Three small stabiliser boards ride on each drone, every one in its own two-part case. The lower tray exists; we need its cover.

Measured from the tray's underside and centre, the tray is 48 x 26 mm with 3 mm corners, and its rim is at z = 7. The board, 44 x 22 x 1.6 mm, lies on two posts, also at z = 7. Tapping screws of 2.2 x 9.5 mm, with heads 4.2 mm across, go down through cover and board into these posts at x = -18.5 and 18.5; their heads should seat at z = 10.5.

Four sockets face the -y side, together from x = -14.1 to 20.9, up to 5 mm above the board. Their plugs are changed in the field. Keep 6 mm free above the board. A status lamp at x = -12.4, y = 9 must be visible. Dust, no rain; 600 a year.

A lid with an open side, two posts and no heavy load suits sintered PA12; 600 a year would hardly repay a mould.

The cover continues the tray's outline and ends at z = 16.5. Its 1.5 mm walls leave 0.5 mm around the board and 6.4 mm above it.

One opening serves all four sockets, from x = -14.6 to 21.4 and 7 mm high. Separate windows would leave thin bars between the plugs, which would break in use.

Two posts, 6.6 mm across, come down from the roof and stop exactly on the board. The screws thus press cover, board and tray together, and the board needs no fixings of its own. A 4.6 mm counterbore, 6 mm deep, lets each head seat at z = 10.5 with 1.9 mm of nylon under it.

A 3 mm hole shows the lamp. The top edge has a 0.8 mm chamfer.

The model, in CadQuery:

```python
"""Module cover."""

import cadquery as cq

BOARD_T = 1.6
MODULE_L, MODULE_W, MODULE_WALL, MODULE_SPLIT, MODULE_H = 48, 26, 1.5, 7, 16.5
MODULE_SCREW = 18.5
MODULE_HEAD = 10.5
MODULE_LAMP = (-12.4, 9)
MODULE_MOUTH = (-14.6, 21.4)

board_top = MODULE_SPLIT + BOARD_T
screws = [(-MODULE_SCREW, 0), (MODULE_SCREW, 0)]

cover = (
    cq.Workplane("XY")
    .workplane(offset=MODULE_SPLIT)
    .rect(MODULE_L, MODULE_W)
    .extrude(MODULE_H - MODULE_SPLIT)
    .edges("|Z")
    .fillet(3)
    .faces("<Z")
    .shell(-MODULE_WALL)
    .faces(">Z")
    .edges()
    .chamfer(0.8)
)

mouth = (
    cq.Workplane("XY", origin=(sum(MODULE_MOUTH) / 2, -MODULE_W / 2, MODULE_SPLIT))
    .box(MODULE_MOUTH[1] - MODULE_MOUTH[0], 4, 7, centered=(True, True, False))
)
bosses = (
    cq.Workplane("XY", origin=(0, 0, board_top))
    .pushPoints(screws)
    .circle(3.3)
    .extrude(MODULE_H - board_top)
)

result = (
    cover.cut(mouth)
    .union(bosses)
    .faces(">Z")
    .workplane(origin=(0, 0, MODULE_H))
    .pushPoints(screws)
    .cboreHole(2 * 1.25, 2 * 2.3, MODULE_H - MODULE_HEAD)
    .pushPoints([MODULE_LAMP])
    .hole(2 * 1.5)
)
```
